- Takes torque from three planets and drives the next stage's sun. z = 0 is the front of its main disc, + towards the motor.
- Planets: 26.6 mm across, 9.8 mm long over 20 mm end washers, on a 21 mm radius at 120°.
- Pins: pressed in from the rear; stub 9.035 mm, race 11.99 mm, head 12.51 mm.
- Driven sun: 24 teeth, module 0.7, its rear end stubbed to 17.04 mm as a spline and pressed in from the front; its full teeth end at z −2.8.
- Driving sun: 18.2 mm, enters from the rear to z 3.4.
- Guide in front: a 25 mm bore from z −3 to −0.5. The carrier must float there so that the planets share load.
- Housing: 63 mm bore, floor at z 16.
- 21 N m, 42 in a stop, 600 rpm, greased.
- 2,000 a year.

Pins held at one end only would tilt under load, so this is a closed cage with a 3 mm cheek in front and a 2 mm cheek behind. It is turned from tempered 42CrMo4 bar, which needs no hardening afterwards, then broached, milled and reamed.

At 60 mm it clears the housing by 1.5 mm all round. The windows are 10 mm long, giving the planets 0.2 mm of end play, and 33 mm wide. The planets' tips reach in to 7.7 mm from the axis, so the windows run into one another in the middle. What remains between them is three solid wedges joining the cheeks.

The sun's own tooth form is the spline, broached through 5.8 mm of boss and cheek, so sun and carrier need no key. The boss is 24.8 mm across and floats by 0.2 in its guide. Pin holes are 9 mm in front and 12.5 behind, and a 25 mm rear opening lets the driving sun in.

The model, in build123d:

```python
"""First carrier. z = 0 is the front of the cheek."""

import math
from build123d import *

BREAK = 0.3  # small chamfers
LEAD = 0.5  # lead-in of bores and spigots
END_PLAY = 0.2  # of the planets; the boss also ends this far short of its guide's front end
MODULE, PRESSURE_ANGLE = 0.7, 20
SUN_TEETH, PLANET_TEETH, PLANETS = 24, 36, 3
THINNING, RING_THINNING = 0.015, 0.025  # off every tooth of the suns and planets, and of the ring gear; the spline has the first
ORBIT = MODULE * (SUN_TEETH + PLANET_TEETH) / 2
PIN_STUB_D = 9
PIN_HEAD_D = 12.5
CARRIER_D, WINDOW_W, WINDOW_R, WINDOW_FLOOR = 60, 33, 4.2, 6
CARRIER_GAP = 0.5
SECOND_BACK = 2.5
FIRST_CHEEK, FIRST_WINDOW, FIRST_BACK = 3, 10, 2
FIRST_CARRIER_L = FIRST_CHEEK + FIRST_WINDOW + FIRST_BACK
GUIDE_BORE, GUIDE_PLAY = 25, 0.2  # the first carrier floats by this much in the output carrier
GUIDE_L = CARRIER_GAP + SECOND_BACK - END_PLAY
FIRST_BORE = 25  # lets the first sun in
SPLINE_D, SPLINE_BORE = 17, 15.6  # the second sun's teeth, stubbed, are its spline
SPLINE_L = GUIDE_L + FIRST_CHEEK


def chamfered(corners):
    """Corners (diameter, z) of a turned outline; a third number cuts that corner off by so much."""
    points = []
    for k, (d, z, *size) in enumerate(corners):
        for d1, z1, *_ in (corners[k - 1], corners[(k + 1) % len(corners)]) if size else ():
            share = size[0] / math.hypot((d1 - d) / 2, z1 - z)
            points.append((d + (d1 - d) * share, z + (z1 - z) * share))
        if not size:
            points.append((d, z))
    return points


def half_section(*corners):
    """The sketch that is revolved into a turned piece."""
    with BuildSketch(Plane.XZ) as sketch:
        with BuildLine():
            Polyline([(d / 2, z) for d, z in chamfered(corners)], close=True)
        make_face()
    return sketch.sketch


def around(count, radius, z, offset=0):
    """Places evenly spaced round the axis, whose z looks outward."""
    return [Rot(0, 0, 360 * k / count) * Pos(radius, -offset, z) * Rot(0, 90, 0) for k in range(count)]


def gap_side(teeth, inner=False):
    """One side of a tooth gap that lies on +x: the involute from its mouth inward, then the middle of its round root."""
    pitch, angle, way = MODULE * teeth / 2, math.radians(PRESSURE_ANGLE), 1 if inner else -1
    thinning, points = RING_THINNING if inner else THINNING, []
    for depth in (-1.2, -0.6, 0, 0.5, 1):
        radius = pitch + way * depth * MODULE
        roll = math.acos(min(pitch * math.cos(angle) / radius, 1))
        half = (math.pi * MODULE / 2 + thinning) / (2 * pitch) + way * (math.tan(angle) - angle - math.tan(roll) + roll)
        points.append((radius * math.cos(half), radius * math.sin(half)))
    return points, (pitch + way * 1.25 * MODULE, 0)


def tooth_gaps(teeth, z, inner=False):
    """The sketch of all gaps of a wheel that has a tooth on +x."""
    flank, root = gap_side(teeth, inner)
    other = [(x, -y) for x, y in flank]
    with BuildSketch() as gap:
        with BuildLine():
            Spline(flank)
            ThreePointArc(flank[-1], root, other[-1])
            Spline(other)
            Line(other[0], flank[0])
        make_face()
    return Sketch([Pos(0, 0, z) * Rot(0, 0, 360 * (k + 0.5) / teeth) * gap.face() for k in range(teeth)])


def windows(cheek, height):
    """The sketch of a carrier's windows, on their floors."""
    with BuildSketch() as window:
        RectangleRounded(height, WINDOW_W, WINDOW_R)
    return [place * window.face() for place in around(PLANETS, WINDOW_FLOOR, cheek + height / 2)]


with BuildPart() as carrier:
    revolve(half_section((SPLINE_BORE, -GUIDE_L, BREAK), (GUIDE_BORE - GUIDE_PLAY, -GUIDE_L, LEAD), (GUIDE_BORE - GUIDE_PLAY, 0), (CARRIER_D, 0, LEAD),
                         (CARRIER_D, FIRST_CARRIER_L, LEAD), (FIRST_BORE, FIRST_CARRIER_L, BREAK), (FIRST_BORE, FIRST_CHEEK), (SPLINE_BORE, FIRST_CHEEK)), Axis.Z)
    with BuildSketch(Plane.XY.offset(-GUIDE_L)):
        Circle(SPLINE_D / 2)
        add(tooth_gaps(SUN_TEETH, 0), mode=Mode.SUBTRACT)
    extrude(amount=SPLINE_L, mode=Mode.SUBTRACT)
    for window in windows(FIRST_CHEEK, FIRST_WINDOW):
        extrude(window, CARRIER_D / 2, mode=Mode.SUBTRACT)
    with Locations((0, 0, FIRST_CARRIER_L)), PolarLocations(ORBIT, PLANETS):
        CounterSinkHole(PIN_HEAD_D / 2, PIN_HEAD_D / 2 + BREAK, FIRST_BACK, 90)
    with Locations((0, 0, FIRST_CHEEK)), PolarLocations(ORBIT, PLANETS):
        CounterSinkHole(PIN_STUB_D / 2, PIN_STUB_D / 2 + BREAK, FIRST_CHEEK, 90)

result = carrier.part
```
